- Carries the lower end of an upright suction motor in a robot vacuum's dock.
- The dock's floor is the datum. On it stands a round socket, 50 mm across inside and 12 deep.
- The motor's tail is 40 mm across and 10 long. It ends 7 mm above the floor, on the socket's axis, and the motor widens above it.
- The motor weighs 0.8 kg and runs at 30,000 rpm. Starting twists it with up to 0.3 N m, and nothing else at this end stops it turning.
- The dock's bin, screwed on above, squeezes a rubber lip on top of the motor by 1.2 mm and so presses the motor down. The lip is an EPDM ring from 26 to 27.8 mm radius, 4.5 mm high.
- Warm air and carbon dust from the brushes.
- The motor is lowered in from above by hand.
- Quantity: 100,000 a year.

The mount has to stop the motor turning as well as soften it. At the tail's 20 mm radius, 0.3 N m is a pull of 15 N, and friction has to hold that. So the rim is squeezed: about 6 mm of EPDM goes into the 5 mm between tail and socket. The bore is 39 mm for the 40 mm tail, and the outside about 51 mm for the 50 mm socket.

Under the tail lies a full 7 mm of rubber, as thick as the height allows. The motor's 8 N is the smaller load on it. The lip above has 304 mm² of EPDM, 4.5 mm high, and the tail stands on a ring from 14 to 20 mm radius, 641 mm². At 3.5 MPa they are springs of 236 and 320 N/mm, which share the 1.2 mm and press with about 160 N. With the motor that makes about 170 N, or 0.27 MPa, so the rubber sinks about 0.5 mm of its 7 and stays soft to vibration. The middle is open by 28 mm.

The rim reaches 6 mm up the tail and stands 1 mm above the socket, 4 mm short of where the motor widens. It is a plain ring, pressed in a mould that opens along its axis.

The model, in CadQuery:

```python
"""Motor foot, upright. z = 0 is the ground under the dock; the dock's floor, on which the foot stands, is at z = 5."""

import cadquery as cq

STRETCH = 0.975  # bore of a rubber sleeve, to its seat
DOCK_FOOT = 2
DOCK_WALL = 3
DOCK_MOTOR_Z = (12, 121)


def turned(*profile):
    """A profile (r, z), revolved; its seam lies at the rear."""
    return cq.Workplane("YZ").polyline(profile).close().revolve(360, (0, 0), (0, 1))


z = DOCK_MOTOR_Z[0]
foot = turned(
    (14, DOCK_FOOT + DOCK_WALL),
    (25.4, DOCK_FOOT + DOCK_WALL),
    (25.55, z + 6),
    (20 * STRETCH, z + 6),
    (20 * STRETCH, z),
    (14, z),
)

result = foot
```
